- Keeps the rear eye of a robot's balancing cylinder on its pivot pin.
- The pin is 60 mm across and horizontal. Its free end has two M8 threads, 34 mm apart about the centre.
- The eye is 70 mm wide and 148 mm across, with edges rounded by 5 mm. Toward the cylinder it is cut flat 56 mm from the pin's centre and welded on, with the weld dressed flush with the eye's sides. From 70 mm on, the cylinder stands out past them. The pin stands 71.5 mm out of the casting behind the eye, and the eye swings on the pin.
- The cylinder's pull runs square to the pin. Along the pin there is only the side jerk of a 60 kg unit, about 600 N.
- The hall is wet and dusty.
- 400 a year.

Hardly any force runs along the pin, so a flat disc is enough. It is cut by laser from 6 mm S355 and painted, with no machining.

The disc is 136 mm across. The eye's side is flat out to 148 − 2 × 5 = 138 mm, so the cap covers nearly all of it without overhanging the rounded edge, and it shields the bearing behind. Only toward the cylinder does it reach past the eye, by 68 − 56 = 12 mm. There it lies over the weld, which must stay flush, and ends 70 − 68 = 2 mm short of where the cylinder stands out.

It is screwed hard against the pin's end, which leaves the eye its 1.5 mm of play to swing freely. Two 9 mm holes take M8 × 16 screws with 10 mm of thread in the pin. Two screws also keep the cap from turning if the eye rubs on it.

The model, in CadQuery:

```python
"""Pin cap."""

import cadquery as cq

PIN_CAP_D = 136
KEEPER_SIZE = (136, 70, 6)
PIN_BOLT_CIRCLE_D = 34
PIN_BOLT_CLEARANCE_D = 9

result = (
    cq.Workplane("XY")
    .circle(PIN_CAP_D / 2)
    .polarArray(PIN_BOLT_CIRCLE_D / 2, 0, 360, 2)
    .circle(PIN_BOLT_CLEARANCE_D / 2)
    .extrude(KEEPER_SIZE[2])
)
```
